An LED panel that lights laboratory work stations needs a housing to hold it upright and hide its wiring. It stands between two side walls, which are separate parts 1.5 mm thick, 230 mm deep, 190 mm high and 170 mm apart over their outer faces. The panel weighs 0.3 kg and gives off 6 W; its raised face of 133 x 125 mm looks forward, centred 113 mm above the floor plate, with M3 threads at ±75 mm across and ±55 mm up, and its cable rises from the floor 132 mm behind the front. Robot links pass 200 mm above the floor plate; 25 housings are needed a year.

Front, top and back can be one strip of sheet with two bends. That leaves only the seams to the side walls, which are welded inside. I choose 1.5 mm DC01, laser-cut, folded, and powder-coated after welding. The load is only 0.3 kg, and mild steel welds and coats easily.

The strip is 167 mm wide, so it fits between the side walls. It stands 190 mm high, 10 mm below the robot links, and 1 mm clear of the floor plate.

The front has a 134 x 126 mm window, which leaves 0.5 mm round the panel's raised face, and four 3.4 mm screw holes. The back stops 50 mm above the floor plate. That gap lets air in for the 6 W panel and lets a hand reach the cable without taking the housing off.

The part in OpenSCAD (millimetres):

```openscad
// Light box. Front, top and back, with a gap for air and the hand under the back. The origin is under the middle of the front.

$fn = 96;

SHEET_T = 1.5;
BOX = [170, 230, 190];
BOX_WINDOW = [134, 126];
BOX_WINDOW_Z = 113;
CLEAR_3 = 3.4;
FRONT_Z = 1;
BACK_Z = 50;
eps = 0.1;

function corners(dx, dy, x = 0, y = 0) =
    [for (a = [-1, 1], b = [-1, 1]) [x + a * dx, y + b * dy]];

BOX_PANEL_SCREWS = corners(BOX_WINDOW[0] / 2 + 8, BOX_WINDOW[1] / 2 - 8, y = BOX_WINDOW_Z);

w = BOX[0];
d = BOX[1];
h = BOX[2];
t = SHEET_T;

module centred(w, h, r) {
    offset(r = r) square([w - 2 * r, h - 2 * r], center = true);
}

// The side view of the box, set in from its skin, with rounded top corners.
module side(inset, r) {
    hull() {
        for (y = [inset + r, d - inset - r])
            translate([y, h - inset - r]) circle(r);
        translate([inset, 0]) square([d - 2 * inset, eps]);
    }
}

// The section of the sheet with square bends of one thickness' inner radius.
module folded() {
    difference() {
        side(0, 2 * t);
        side(t, t);
        translate([-eps, -eps]) square([d / 2, FRONT_Z + eps]);
        translate([d / 2, -eps]) square([d / 2 + eps, BACK_Z + eps]);
    }
}

difference() {
    rotate([90, 0, 90])
        linear_extrude(w - 2 * t, center = true) folded();

    // Window and panel screws, through the front
    translate([0, t + eps, 0]) rotate([90, 0, 0])
        linear_extrude(t + 2 * eps) {
            translate([0, BOX_WINDOW_Z]) centred(BOX_WINDOW[0], BOX_WINDOW[1], 2);
            for (p = BOX_PANEL_SCREWS)
                translate(p) circle(d = CLEAR_3);
        }
}
```
